- Backs a forked copper contact that presses on two cams of a fuse holder. Each cam needs about 40 N, of which this part gives about 25 N.
- Datum: the holder's journal axis; x down, z away from the insulator, y along the axis.
- The copper is 1.5 mm thick. Its free side is flat at x = −28.5 from z = −70 to about −38, then slopes to x = −11, z = −13.5 and runs level to x = −2.
- The cams press at x = −5, toward −z, at y = 12 to 23.5 on both sides.
- One M8 bolt at z = −58 clamps both sheets under an 18 mm conical washer.
- Hinge cheeks stand at y = ±24. A cup 23 mm wide sits between the fingers.
- Outdoors, warm. 3,000 a year.

Copper alone would have to carry 40 N at a lever of about 25 mm, or some 230 MPa. That is near the yield of half-hard strip, and it would relax when warm. A steel sheet behind it takes most of the force.

Hard stainless 301, 0.8 mm thick, follows the copper's free side when the cams press. Its two fingers are each 11.75 mm wide. At 25 N the bending stress is 25 × 25 / 1.25 = 500 MPa, which this steel keeps up. To give that force the fingers are bent further toward the cams than their working shape and pushed back by them. A sheet formed to the working shape would give no force. The model therefore shows the free shape, in which the spot that works at x = −5 stands 3 mm further toward +z: 25 N bends each finger by about that much, with I = 0.5 mm⁴ and E = 190 GPa. The fingers are turned toward the cams by 5° at the knee and by 5° more halfway up the slope. With the whole turn at the knee, a loaded finger would bow and bear on the copper at mid-slope, not under the cam.

The width over both fingers is 47 mm, leaving 0.5 mm to each cheek. The 23.5 mm gap between them clears the cup. The slot ends in rounded corners at z = −46, just above the washer, and the tail narrows to 36 mm.

The blank is laser-cut and then formed. An 8.1 mm hole lets the bolt centre it.

The model, in build123d:

```python
"""Lower spring, in its free shape, before the cams push it back."""

from build123d import *

PIVOT_X, PIVOT_Z = 50, 224  # journal, from the middle of the insulator's lower end face
ARM_T = 6
ARM_HOLES = (166, 187)
STRAP_T = 3
SEAT = ARM_T + STRAP_T  # outer face of the copper strap behind the hinge, from the same end face
LEAF_T, BACKING_T = 1.5, 0.8
HINGE_BACK = SEAT - PIVOT_X
TAIL_T = 11
CLOSE_HOLE = 8.1
HINGE_FACE = HINGE_BACK + TAIL_T
CHEEK_FOOT, TAIL_Z, TAIL_W = -49, -70, 36
FINGER_W, FINGER_GAP, FINGER_R, FINGER_ROOT, FINGER_KNEE, FINGER_FLAT = 47, 23.5, 6.5, -46, -38, (-11, -2)  # 40 N on each cam, 25 N of it from this sheet
FREE_TURN = 5  # degrees toward the cams, at the knee and again halfway up the slope: 3 mm at the cam, for those 25 N
CAM_R = 9
CAM_AT = (-5, -3)


def both_sides(points):
    return [(-u, v) for u, v in reversed(points)] + points


def beside(points, gap):
    """The corners of a line that runs that far to the left of another."""
    left = [(Vector(b) - Vector(a)).normalized().rotate(Axis.Z, 90) for a, b in zip(points, points[1:])]
    return [Vector(p) + (a + b) * gap / (1 + a.dot(b)) for p, a, b in zip(points, [left[0], *left], [*left, left[-1]])]


def strip(plane, points, thickness, radius, width):
    """Sheet bent along a centre line, with that inside radius."""
    left, right = beside(points, thickness / 2), beside(points, -thickness / 2)
    with BuildPart() as sheet:
        with BuildSketch(plane) as section:
            Polygon(*right, *reversed(left), align=None)
            for i in range(1, len(points) - 1):
                turns_left = (left[i] - left[i - 1]).cross(left[i + 1] - left[i]).Z > 0
                for corner, inside in ((left[i], turns_left), (right[i], not turns_left)):
                    fillet(section.vertices().sort_by_distance(corner)[0], radius if inside else radius + thickness)
        extrude(amount=width / 2, both=True)
    return sheet.part


HINGE_BOLT_Z, PEG_Z = (z - PIVOT_Z for z in ARM_HOLES)
thickness = BACKING_T
under = LEAF_T

x, z = HINGE_FACE, CAM_AT[1] - CAM_R
face = [(x, TAIL_Z), (x, FINGER_KNEE), (FINGER_FLAT[0], z), (FINGER_FLAT[1], z)]
foot, knee, crest, tip = beside(face, -under - thickness / 2)  # working shape, as the cams hold it
middle = (knee + crest) / 2
middle, crest, tip = [knee + (p - knee).rotate(Axis.Z, FREE_TURN) for p in (middle, crest, tip)]
crest, tip = [middle + (p - middle).rotate(Axis.Z, FREE_TURN) for p in (crest, tip)]
with BuildPart() as leaf:
    add(strip(Plane.XZ, [foot, knee, middle, crest, tip], thickness, FINGER_R - under - thickness, FINGER_W))
    with BuildSketch(Plane.YZ):
        Polygon(*both_sides([(TAIL_W / 2, TAIL_Z), (FINGER_W / 2, CHEEK_FOOT), (FINGER_W / 2, 0)]), align=None)
        RectangleRounded(FINGER_GAP, -2 * FINGER_ROOT, 2, mode=Mode.SUBTRACT)
        with Locations((0, HINGE_BOLT_Z)):
            Circle(CLOSE_HOLE / 2, mode=Mode.SUBTRACT)
    extrude(amount=PIVOT_X, both=True, mode=Mode.INTERSECT)

result = leaf.part
```
